- Spreads the load of a lifting handle under a cart's thin front deck, out toward the deck's fixings.
- The deck is 2 mm steel. Coordinates: x from the centreline, y forward from mid-body.
- Handle: two M4 screws from below, at x = ±46, y = 438, lifting with 400 N in all.
- The deck's nearest screws are at x = ±170, y = 407, on folded wall edges that reach in to x = ±160.
- The nose below the deck has an inner radius of 533 mm about y = −80.
- The nuts of the deck's push buttons reach forward to y = 401.
- Dry indoor use.

Lifting pulls the deck up between screws 340 mm apart: 200 N on each side with a 124 mm arm gives 25 N m between the handle's legs. A 2 mm strip of this width would yield under that. In 5 mm S235 the weakest section, at the handle's holes, is about 42 mm wide net and sees 140 MPa.

The outline uses the room there is. The rear edge at y = 402 passes the button nuts. The front follows a 531 mm arc, 2 mm inside the nose. The ends at x = ±155 stop 5 mm short of the wall's folded edges, so only a short piece of deck carries the load on to its screws.

It needs no fixings of its own, because the handle's screws pass through two 4.5 mm holes and clamp it to the deck. It is laser-cut, its corners rounded 3 mm, drilled and zinc plated.

The model, in build123d:

```python
"""Doubler. Lies under the deck, on the handle's screws, and takes a lift at the handle out to the deck's screws."""

import math
from build123d import *

SKIN = 2
STRIP = 5
NOSE = 455
NOSE_R = 535
DOUBLER_HALF, DOUBLER_Y = 155, 402
HANDLE_Y = 438
HANDLE_SPAN = 92
CLEAR = {3: 3.4, 4: 4.5, 5: 5.5, 6: 6.6, 8: 9}
Z = Vector(0, 0, 1)


def grid(pitch, about=(0, 0)):
    """The corners of a rectangle, or the ends of a line."""
    return sorted({(about[0] + i * pitch[0] / 2, about[1] + j * pitch[1] / 2) for i in (-1, 1) for j in (-1, 1)})


def drill(plane, spots, d, depth=None):
    """Round holes into a plane, or right through."""
    with BuildSketch(plane) as holes:
        with Locations(*spots):
            Circle(d / 2)
    extrude(holes.sketch, -(depth or 500), both=depth is None, mode=Mode.SUBTRACT)


def bowed(plane, half_width, start, r, t):
    """A flat that runs from y = start to the curve of the nose."""
    corner = NOSE - NOSE_R + math.sqrt(r ** 2 - half_width ** 2)
    with BuildSketch(plane) as outline:
        with BuildLine():
            Polyline((-half_width, corner), (-half_width, start), (half_width, start), (half_width, corner))
            RadiusArc((half_width, corner), (-half_width, corner), -r)
        make_face()
    extrude(outline.sketch, t, dir=Z)


with BuildPart() as doubler:
    bowed(Plane.XY, DOUBLER_HALF, DOUBLER_Y, NOSE_R - 2 * SKIN, STRIP)
    fillet(doubler.edges().filter_by(Axis.Z), 3)
    drill(Plane.XY, grid((HANDLE_SPAN, 0), (0, HANDLE_Y)), CLEAR[4])

result = doubler.part
```
